One of two side plates that hold two facing banks of sliding shielding leaves in a radiation head.

- Datum: the beam axis at the leaves' mid-height; y along the leaves' travel, z up.
- Guides and side blocks end in a flat face 42 from the axis. Guides: M4 threads at y = ±58 and ±78, 4 mm dowels at y = ±46 and ±90, all at z = 40.1 and −39.3. Side block: M4 threads at y = ±22, z = 0.
- Carrier plate above, at z = 106: M6 screws at y = ±120 and a 5 mm dowel at y = 70.
- Outlet ring below, at z = −48: M4 screws at y = ±30.
- Motor plates at y = ±163: M4 screws at z = −24, 0 and 24.
- Screws from above, below and the ends lie 48 from the axis.
- Load: half of about 20 kg, in any direction as the head turns.
- Leaf grooves have 0.03 mm of play. 40 a year.

The load is only 100 N, but the guides must stay where they were set, to hundredths. So the cheek is one flat plate that locates everything: 6061-T6, 12 mm thick, 326 × 154 mm, laser-cut 1 mm oversize on each edge, milled square to size, drilled and left bare. The edges can't stay as the laser leaves them: the guides join both cheeks into a frame that hangs by its two top edges, 96 mm apart, and if one edge stood 0.1 mm higher than the other, the leaves, 106 mm below, would be 0.11 mm out of place.

At 12 mm its mid-plane falls 48 mm from the axis, where the edge screws lie. M6 threads then go into the top edge with 3 mm of metal on each side. Both motor plates and the outlet ring screw into the other edges with M4, so no brackets are needed.

Screws only clamp the guides. Two 4 mm dowels for each guide fix its place, and their holes are reamed through cheek and guide together, since separately drilled holes would use up the grooves' play. A single 5 mm dowel in the top edge locates the cheek under the carrier. The other cheek's dowel, 96 mm away, keeps the pair from turning once the guides join them.

There are no windows. The plate weighs about 1.6 kg, and lightening it would gain nothing.

The model, in CadQuery:

```python
"""Leaf cheek, drawn flat: x runs along the leaves' travel, y upward with the leaves' mid-height at y = 420, and z through the thickness."""

import cadquery as cq

CLEAR = {3: 3.4, 4: 4.5, 5: 5.5, 6: 6.6, 8: 9, 10: 11, 12: 13.5, 16: 17.5, 20: 22}
TIGHT, SLIP = -0.01, 0.02  # reamed holes for dowel pins, over the pin's size
BOTH = (-1, 1)


def grid(xs, ys):
    return [(x, y) for x in xs for y in ys]


def pair(half, middle=0):
    return middle - half, middle + half


SKIN = 4
SHOULDER = 522
ROUND_PLATE_Z = SHOULDER + SKIN
LEAF_Z = 420
GUIDE_FACES = {1: 32.1, -1: -31.3}  # of the upper and the lower guide, from the leaves' middle
GUIDE_BOLTS_Y, GUIDE_PINS_Y, GUIDE_BOLT_Z = (58, 78), (46, 90), 8
CHEEK_THICK = 12
MOTOR_PLATE_Y = 163
CHEEK_FOOT = 372
CHEEK_SCREWS, CHEEK_PINS, OUTLET_SCREWS = pair(120), (70,), pair(30)
LEAF_PLATE_BOLTS = pair(24)
CARD_POSTS = (0,)
SIDE_BLOCK_BOLTS = grid(pair(22), (LEAF_Z,))
GUIDE_SCREWS, GUIDE_PINS = (grid([side * y for side in BOTH for y in ys], [LEAF_Z + GUIDE_FACES[up] + up * GUIDE_BOLT_Z for up in BOTH]) for ys in (GUIDE_BOLTS_Y, GUIDE_PINS_Y))

middle = CHEEK_THICK / 2
cheek = (
    cq.Workplane("XY")
    .moveTo(0, (CHEEK_FOOT + ROUND_PLATE_Z) / 2)
    .rect(2 * MOTOR_PLATE_Y, ROUND_PLATE_Z - CHEEK_FOOT)
    .extrude(CHEEK_THICK)
    .pushPoints(GUIDE_SCREWS + SIDE_BLOCK_BOLTS)
    .circle(CLEAR[4] / 2)
    .cutThruAll()
    .pushPoints(GUIDE_PINS)
    .circle((4 + SLIP) / 2)
    .cutThruAll()
)

top = cq.Workplane("XZ", origin=(0, ROUND_PLATE_Z, middle))
cheek = cheek.cut(top.pushPoints([(y, 0) for y in CHEEK_PINS]).circle((5 + TIGHT) / 2).extrude(12))
cheek = cheek.cut(top.pushPoints([(y, 0) for y in CHEEK_SCREWS]).circle(6 / 2).extrude(20))

foot = cq.Workplane("XZ", origin=(0, CHEEK_FOOT, middle))
cheek = cheek.cut(foot.pushPoints([(y, 0) for y in OUTLET_SCREWS]).circle(4 / 2).extrude(-12))

for side in BOTH:
    end = cq.Workplane("YZ", origin=(side * MOTOR_PLATE_Y, LEAF_Z, middle))
    cheek = cheek.cut(end.pushPoints([(z, 0) for z in LEAF_PLATE_BOLTS + CARD_POSTS]).circle(4 / 2).extrude(-side * 16))

result = cheek
```
